- Closes the charging recess in the front panel of an outdoor carrier.
- Datum: the middle of the panel's opening, seen from the front.
- Opening: 118 x 156 mm, corners 6 mm.
- A sponge seal, 4 mm wide, lies on the panel from 2 to 6 mm outside the opening. Squeezed, it holds the door 2.2 mm off the panel and pushes with about 30 N at the latch.
- Hinges: two weld-on barrels, 10 mm across, axis 76.1 mm to the right, centred 68 mm below and 52 mm above the datum.
- Latch: quarter-turn, 16 mm barrel with flats 13.5 mm apart, 33 mm to the left. Its cam reaches 35 mm, behind the panel's edge.
- Room: 78 mm to the left, 100 mm up, 104 mm down.
- Rain, mud, gloved hands.
- 120 a year.

With only 30 N from the seal at the latch, a flat sheet is stiff enough, and folded edges would add work for nothing. The door is laser cut from 3 mm S235, which also takes the hinge welds without burning through, and is then coated.

It measures 142 x 180 mm, so it laps the opening by 12 mm all round. That covers the seal's outer edge by 6 mm and keeps spray off it. The right edge ends 0.1 mm short of the hinge barrels, close enough to weld them on directly.

The latch hole is 16.3 mm with flats 13.8 mm apart, which stops the barrel from turning with the knob. At 33 mm to the left it is 26 mm from the opening's edge, so the 35 mm cam grips 9 mm behind the panel. The corners are rounded by 3 mm.

The part in build123d (millimetres):

```python
"""Door."""

from build123d import *

DOOR_AT = (59, 248)
DOOR_W = 142
DOOR_H = 180
DOOR_T = 3
LATCH_X, LATCH_D, LATCH_FLAT = 26, 16, 13.5

with BuildPart() as door:
    with BuildSketch():
        RectangleRounded(DOOR_W, DOOR_H, 3)
    extrude(amount=DOOR_T)
    with BuildSketch():
        with Locations((LATCH_X - DOOR_AT[0], 0)):
            Circle(LATCH_D / 2 + 0.15)
            Rectangle(2 * LATCH_D, LATCH_FLAT + 0.3, mode=Mode.INTERSECT)
    extrude(amount=DOOR_T, mode=Mode.SUBTRACT)

result = door.part
```
